A therapist steers a walking exoskeleton with a hand controller that parks on a dock. Design its rear shell. Datum: screen centre on the front face; x right, y up, z out.

1. Meet the front shell at z −15. Its outline runs through (−66, −42), (76, −42), (84, −2), (99, 5), (99, 44), (56, 44), (48, 39), (−66, 39), with corners rounded 8 to 12 mm.
2. The front shell has bosses for 2.9 mm tapping screws at (−59, −35), (−59, 32), (66, −34), (91, 11).
3. The dock's face lies at z −26. Its two pegs, 7 mm across and 4.5 high with tapered tips, stand at (−22, 2) and (38, 2). Their pitch may differ by 0.34 mm.
4. Dock magnets, 12 × 3 mm, lie at (−22, −22) and (38, −22). They must hold the controller.
5. A cord with a 9 mm neck leaves at x 99, y 24, z −15.
6. Wiped with disinfectant; 100 a year.

At 100 a year without a mould, I print the shell in PA12 powder, which lets bosses and pockets stand wherever the dock wants them. Walls are 2.2 mm and the back is 2.5 mm, with its outer edge rounded 4 mm for the hand. The inner corner stays square, so the shell thins to 1.7 mm along that edge.

The pegs would jam in two round holes, because their pitch varies. So the first socket is round, 7.3 mm, and locates the shell. The second is a slot of 7.3 × 8.3 mm, which only stops it turning. With 0.15 mm of play a side and another 0.5 mm along the slot, it takes the 0.34 mm. The pegs' tips are only 4 mm across and enter the sockets with 1.65 mm to spare all round, so the controller finds its place by feel. The sockets narrow likewise at their closed ends.

Two pockets, 12.2 mm across and 3 mm deep, open toward the dock. Magnets glued there lie face to face with the dock's, with no plastic between them to weaken the pull.

The four screw heads sink 8.5 mm into 6.2 mm holes, clear of hand and dock. Half of the cord's 9 mm hole is cut in the rim.

A raw powder print is rough and porous and holds dirt, so the shell is vapour-smoothed after printing, before its magnets are glued in. The rim meets the front shell in a flat joint, with no lip to keep disinfectant out. So the joint is closed with a 1 mm bead of neutral-cure silicone round the rim, the cord's neck and the four screw bosses, where liquid would otherwise follow the screws in. The screws squeeze the bead to a film, and a neutral cure gives off no acid to corrode the electronics. Whoever opens the controller must cut the bead, and lay a new one to close it.

CAD program (build123d, mm):

```python
"""Controller back."""

import math
from build123d import *

CASE_SCREWS = [(-59, -35), (-59, 32), (66, -34), (91, 11)]
DOCK_MAGNETS = [(-22, -22), (38, -22)]
DOCK_PEGS = [(x, 2) for x, _ in DOCK_MAGNETS]
PEG_PLAY, PEG_FLOAT = 0.3, 0.5  # the first peg locates the controller; the second clocks it, and floats each way in a slot
WAYS = {"+x": (1, 0, 0), "-x": (-1, 0, 0), "+y": (0, 1, 0), "-y": (0, -1, 0), "+z": (0, 0, 1), "-z": (0, 0, -1)}


def about(u, v, radius):
    """In an outline: an arc about this centre."""
    return u, v, radius, "centre"


def tangent(first, second):
    """The direction of the line from one circle (centre, radius; negative turns right) to the next."""
    (p, r), (q, s) = first, second
    return (q - p) / complex(math.sqrt(max(abs(q - p) ** 2 - (s - r) ** 2, 0)), s - r)


def outline(*corners):
    """A closed sketch through corners (u, v) or (u, v, radius)."""
    spots = [complex(c[0], c[1]) for c in corners]
    sense = math.copysign(1, sum((a.conjugate() * b).imag for a, b in zip(spots, spots[1:] + spots[:1])))
    rough, circles = [(s, sense * c[2] if len(c) == 4 else 0) for s, c in zip(spots, corners)], []
    for k, corner in enumerate(corners):
        radius = corner[2] if len(corner) > 2 else 0
        if len(corner) == 4 or not radius:
            circles.append(rough[k])
            continue
        a, b = tangent(rough[k - 1], rough[k]), tangent(rough[k], rough[(k + 1) % len(spots)])
        turn = math.atan2((b / a).imag, (b / a).real)
        radius = math.copysign(radius, turn)
        circles.append((spots[k] + a / abs(a) * radius * (1j - math.tan(turn / 2)), radius))
    lines = []
    for (p, r), (q, s) in zip(circles, circles[1:] + circles[:1]):
        way = tangent((p, r), (q, s))
        lines.append([(w.real, w.imag) for w in (p - 1j * way * r, q - 1j * way * s, way)])
    with BuildSketch() as sketch:
        with BuildLine():
            for (start, end, way), following in zip(lines, lines[1:] + lines[:1]):
                Line(start, end)
                if math.dist(end, following[0]) > 1e-6:
                    TangentArc(end, following[0], tangent=way)
        make_face()
    return sketch.sketch


def discs(d, *spots):
    with BuildSketch() as sketch:
        with Locations(*(spots or [(0, 0)])):
            Circle(d / 2)
    return sketch.sketch


def slot(width, a, b):
    return outline(about(*a, width / 2), about(*b, width / 2))


def point(axis, level, u, v):
    return {"x": (level, u, v), "y": (u, level, v), "z": (u, v, level)}[axis[-1]]


def plane(axis, level):
    return {"x": Plane.YZ.offset(level), "y": Plane.XZ.offset(-level), "z": Plane.XY.offset(level)}[axis]


def facing(face, level, u=0, v=0):
    """A place on the face that looks this way, with its z pointing out."""
    return Plane(point(face, level, u, v), (0, 1, 0) if face[1] == "x" else (1, 0, 0), WAYS[face]).location


def pad(axis, start, end, sketch, mode=Mode.ADD, on=Location()):
    way = Vector(WAYS["+" + axis]) * (end - start)
    extrude(on * plane(axis, start).location * sketch, way.length, dir=(on * Pos(way)).position - on.position, mode=mode)


def pocket(axis, start, end, sketch, on=Location()):
    pad(axis, start, end, sketch, Mode.SUBTRACT, on)


def blend(axis, sections, mode=Mode.ADD, ruled=False):
    loft([plane(axis, level).location * sketch for level, sketch in sections], ruled=ruled, mode=mode)


def spin(profile, mode=Mode.ADD, places=(Location(),)):
    """Revolves a profile of (diameter, z) or (diameter, z, radius) about z, at each place."""
    solid = revolve(Plane.XZ * outline(*[(d / 2, *rest) for d, *rest in profile]), Axis.Z, mode=Mode.PRIVATE)
    add([place * solid for place in places], mode=mode)


def drill(face, level, spots, d, depth, sink=0, on=Location()):
    """Holes from the face that looks this way; sink is the diameter of a countersink or lead-in."""
    mouth = [(d, (d - sink) / 2), (sink, 0)] if sink else [(d, 0)]
    spin([(0, -depth), (d, -depth), *mouth, (0, 0)], Mode.SUBTRACT, [on * facing(face, level, *s) for s in spots])


def rim(part, axis, end):
    return part.faces().sort_by(axis)[end].edges()


def controller_outline(inset=0):
    i = inset
    return outline((-66 + i, -42 + i, 12 - i), (76 - 0.8 * i, -42 + i, 12 - i), (84 - 0.8 * i, -2 + 0.8 * i, 10 + i), (99 - i, 5 + 0.6 * i, 9 - i),
                   (99 - i, 44 - i, 12 - i), (56 + 0.4 * i, 44 - i, 10 - i), (48 + 0.4 * i, 39 - i, 8 + i), (-66 + i, 39 - i, 12 - i))


def dock_peg(play):
    return [(0, -27), (7 + play, -27), (7 + play, -23.5), (4 + play, play - 21.5), (0, play - 21.5)]


hollow, (x, y) = dock_peg(PEG_PLAY), DOCK_PEGS[1]
with BuildPart() as p:
    pad("z", -26, -15, controller_outline())  # vapour-smoothed; silicone seals its rim and screw bosses to the front shell
    fillet(rim(p, Axis.Z, 0), 4)
    pocket("z", -23.5, -15, controller_outline(2.2))
    pad("z", -24, -15, discs(9, *CASE_SCREWS))
    pad("z", -24, -21, discs(16, *DOCK_MAGNETS))
    pad("z", -24, -19.5, discs(12, *DOCK_PEGS))
    spin(hollow, Mode.SUBTRACT, [Pos(*DOCK_PEGS[0])])
    blend("z", [(z, slot(d, (x - PEG_FLOAT, y), (x + PEG_FLOAT, y))) for d, z in hollow if d], Mode.SUBTRACT, ruled=True)
    drill("-z", -26, CASE_SCREWS, 6.2, 8.5)
    drill("-z", -26, CASE_SCREWS, 3.2, 11)
    drill("-z", -26, DOCK_MAGNETS, 12.2, 3)
    drill("+x", 99, [(24, -15)], 9, 3)

result = p.part
```
